A toy cart's push bar is made in two halves, and this is the front one, which fixes the bar to the cart and backs a separate rear shell. The arms' inner planes stand 97.7 mm either side of the middle, each with a snap socket on the bar's axis: a 21.2 mm bore, 21 mm deep, behind a lip of 19.8 mm that ends 3 mm in, with six fingers parted by 2 mm slits, one pair of them in the plane through the axis that runs parallel to the joint between the halves. The rear shell is 37 mm across outside and 32 mm inside, hollow to 95.2 mm from the middle, meets this half 1.2 mm behind the axis and shares each socket to a depth of 19 mm; children's hands rest on the bar with 25 N and may pull with 90 N, and 60,000 are needed a year.

Since the other half is only a shell, this one has to carry the load and support it. I mould it in polypropylene, parted through the studs, with a 2.5 mm wall that a shallow woven relief thins to 1.7 mm at its deepest.

The rear side is cored into two rows of ten cells. The cross ribs and spine left between them reach back to within 0.1 mm of the rear shell, so palms pushing on it are backed. The side walls run 2.3 mm past the seam as cheeks inside the shell and keep the two halves flush.

At each end is a 21 mm stud with a ring that the socket's lip catches by 0.6 mm. The stud gives up its rear part to the other half as far as 19.3 mm out, and beyond that its end is a whole disc. A round stud could turn, so 1.5 mm fins on the parting plane enter the 2 mm slits.

CAD program (CadQuery, mm):

```python
"""Grip. The front half of the bar, with both end discs whole; its cheeks lap inside the cover, and its ribs back it.

The origin is the middle of the bar's axis, X runs along the bar, and +Z is its front, so the cover, the rear shell, lies below.
"""

from math import radians, tan
import cadquery as cq

WALL = 2
HALF, FLARE = 88.5, 1.5  # half the room between the cart's sides, which end in the arms, at x = 0 on the cart; they spread toward the rear
GRIP_AT = (350, 475)
BARB = 0.6
LIP = 3
FINGER = 1.5
STUD_BLADE = 2.4
SNAP_PLAY = 0.3
GRIP_D, GRIP_STUD_D, GRIP_STUD_LONG = 37, 21, 21
WEAVE_PITCH, WEAVE_LONG, WEAVE_DEEP, WEAVE_RIDGE = 38, 57, 0.9, 3.5
GRIP_WALL = 2.5
FIN = (5, 24, 1.5)
CELLS, CELL_WIDE, GRIP_RIB, CHEEK = 10, 29, 1.3, 3.5
SEAM, COVER_PLAY, TONGUE_LONG = STUD_BLADE / 2, 0.1, 19  # the cover's seam lies so far off the grip's axis


def half(x):
    """Half the room between the cart's sides at x, measured rearward on the cart and not along the bar."""
    return HALF + x * tan(radians(FLARE))


def turned(profile):
    """A body of revolution about X from corners (x, z) or (x, z, corner radius)."""
    points = [c[:2] for c in profile]
    sketch = cq.Sketch().polygon(points + points[:1])
    for x, z, radius in (c for c in profile if len(c) > 2):
        corner = cq.selectors.NearestToPointSelector((x, z, 0))
        sketch = sketch.reset().vertices(corner).fillet(radius)
    return cq.Workplane("XZ").placeSketch(sketch.reset()).revolve(360, (0, 0, 0), (1, 0, 0))


def quadrants(x0, x1, blade, r):
    """Four drafted pockets that leave a cross of two blades on a shaft along X."""
    pockets = (
        cq.Workplane("XY", origin=((x0 + x1) / 2, 0, -r - 1))
        .rarray(1, blade + r - 0.2, 1, 2)
        .rect(x1 - x0, r)
        .extrude(r + 1 - blade / 2, taper=1.5)
    )
    return pockets.union(pockets.mirror("XY", (0, 0, 0)))


def stud(d, length):
    """A snap stud along X, on the parting: a neck, a ring that the socket's lip catches, a cross of blades, and a domed end."""
    r = d / 2
    neck, catch = r - BARB - 0.1, LIP + SNAP_PLAY
    return (
        turned([(-1, 0), (length + 1, 0), (length + 0.4, r, 1), (catch, r), (catch, neck), (-1, neck)])
        .cut(quadrants(0.1, catch - 0.2, STUD_BLADE, r))
        .cut(quadrants(catch + FINGER, length - 1.5, STUD_BLADE, r))
    )


def grip_cells():
    """Two rows of cells that core the grip out behind its cover, between cross ribs and a spine."""
    end, r = half(GRIP_AT[0]), GRIP_D / 2
    pitch, side = 2 * (end - GRIP_WALL) / CELLS, CELL_WIDE / 2
    cells = (
        cq.Workplane("XY", origin=(0, 0, -r - 1))
        .rarray(pitch, r + GRIP_RIB, CELLS, 2)
        .rect(pitch - GRIP_RIB, r)
        .extrude(GRIP_D, taper=0.55)
    )

    # This half keeps its wall on top, and runs down past the seam as two cheeks
    cheek = [(r + 1, -r - 1), (r + 1, -CHEEK), (side + 0.1, -CHEEK), (side - 0.3, r)]
    between = (
        cq.Workplane("YZ")
        .polyline(cheek + [(-y, z) for y, z in cheek[::-1]])
        .close()
        .extrude(end, both=True)
    )
    below = cq.Workplane("XY", origin=(0, 0, -GRIP_D)).box(2 * end, 2 * GRIP_D, GRIP_D, centered=(True, True, False))
    within = cq.Workplane("YZ").circle(r - GRIP_WALL).extrude(end, both=True).union(below)
    return cells.intersect(between.intersect(within))


def grip_bar():
    """The grip and its cover as one solid: a bar along X with a woven relief and a snap stud at each end."""
    end, r = half(GRIP_AT[0]), GRIP_D / 2

    # One lozenge of the weave: a shallow scoop with a ridge across its middle
    ridge = (
        cq.Workplane("XZ")
        .polyline([(WEAVE_RIDGE, r - 2), (0, r + 1), (-WEAVE_RIDGE, r - 2)])
        .close()
        .extrude(r, both=True)
    )
    scoop = (
        cq.Workplane("XZ")
        .polyline([(0, r - WEAVE_DEEP), (WEAVE_LONG, r + WEAVE_DEEP), (-WEAVE_LONG, r + WEAVE_DEEP)])
        .close()
        .extrude(r / 2, both=True)
        .cut(ridge)
    )
    bar = turned([(-end - 0.3, 0), (end + 0.3, 0), (end - 0.5, r, 4), (0.5 - end, r, 4)])
    for k in range(-2, 3):
        for n in range(4):
            angle = 45 * (k % 2) - 22.5 + 90 * n
            bar = bar.cut(scoop.rotate((0, 0, 0), (1, 0, 0), angle).translate((k * WEAVE_PITCH, 0, 0)))
    peg = stud(GRIP_STUD_D, GRIP_STUD_LONG).translate((end, 0, 0))
    bar = bar.union(peg).union(peg.rotate((0, 0, 0), (0, 0, 1), 180))

    # Fins on the parting enter the slits of the sockets, so that the grip can't turn
    return bar.union(cq.Workplane("XY").box(2 * (end + FIN[0]), FIN[1], FIN[2]))


def beyond_seam(tongue, side, angle):
    """All that lies beyond the seam on one side of the bar, out to so far along the studs at the parting."""
    long, slope = half(GRIP_AT[0]) + tongue, tan(radians(angle))
    near, far = long - SEAM * slope, long - (SEAM + GRIP_D) * slope
    z0, z1 = side * SEAM, side * (SEAM + GRIP_D)
    return (
        cq.Workplane("XZ")
        .polyline([(-near, z0), (near, z0), (far, z1), (-far, z1)])
        .close()
        .extrude(GRIP_D, both=True)
    )


def cover_room(play, end_play):
    """The hollow within the cover's wall; less the play, the room for the grip's cheeks and ribs."""
    end, r = half(GRIP_AT[0]) - GRIP_WALL - end_play, GRIP_D / 2 - GRIP_WALL - play
    return turned([(-end, 0), (end, 0), (end - 0.8, r), (0.8 - end, r)])


grip = (
    grip_bar()
    .cut(grip_cells())
    .cut(beyond_seam(TONGUE_LONG + 0.3, -1, -1.5).cut(cover_room(COVER_PLAY, WALL)))
)

result = grip
```
